On a wearable walking frame, a flat bar slides in a channel to set the hip width. Two screws clamp it. When they are slackened, the bar must still slide straight and not tip out.

- Datum: the channel's middle line, midway between the clamp screws.
- Channel: 50.4 mm wide and 12.3 deep; the anodised aluminium bar is 12 thick. A land 7.8 mm wide runs along each side, with M4 threads 24 mm either way along and 29 mm either way across.
- Clamp screws: M8, 15 mm either way along, with 16 mm washers that bear on the bar. They must stay within reach of a key.
- The channel ends 32 mm outboard. Other parts lie 39 mm above and 40 mm below.
- Load with the screws slack: a leg of 8 kg, hanging 158 mm in front of the bar.
- 120 a year.

The hanging leg tries to roll the bar out of its channel: 80 N × 158 mm = 12.6 N m. Over the bar's 50 mm height that presses one edge outward with about 250 N.

A flat plate across the channel stops it. I cut it from 5 mm acetal sheet, which slides on the anodised bar without scoring it or needing grease. The bar's edge bears only 4 mm inside the screws, so 250 N × 4 mm on a section of 64 × 5 mm makes about 4 MPa.

The plate is 64 × 70 mm. It ends flush with the channel's end and covers both lands. Four 4.5 mm holes match the threads.

A slot of 48 × 18 mm leaves 1 mm round both washers, so the clamping force goes straight into the bar and never through the plastic. The channel is 0.3 mm deeper than the bar, and that gap lets the slackened bar move freely under the plate.

The model, in OpenSCAD:

```openscad
// Waist keeper. Closes the link's channel; the clamp screws stand in its window.

$fn = 96;

CLEAR = 4.5;  // M4

function grid(x, y) = [for (i = [-1, 1], j = [-1, 1]) [i * x, j * y]];

LINK_CORNER = 4;
KEEPER = [64, 70, 5];
KEEPER_WINDOW = [48, 18];
KEEPER_SCREWS = grid(24, 29);

module keeper_outline() {
    offset(r = LINK_CORNER)
        square([KEEPER.x - 2 * LINK_CORNER, KEEPER.y - 2 * LINK_CORNER], center = true);
}

module slot(size) {
    hull()
        for (i = [-1, 1])
            translate([i * (size.x - size.y) / 2, 0])
                circle(d = size.y);
}

linear_extrude(height = KEEPER.z)
    difference() {
        keeper_outline();
        slot(KEEPER_WINDOW);
        for (p = KEEPER_SCREWS)
            translate(p)
                circle(d = CLEAR);
    }
```
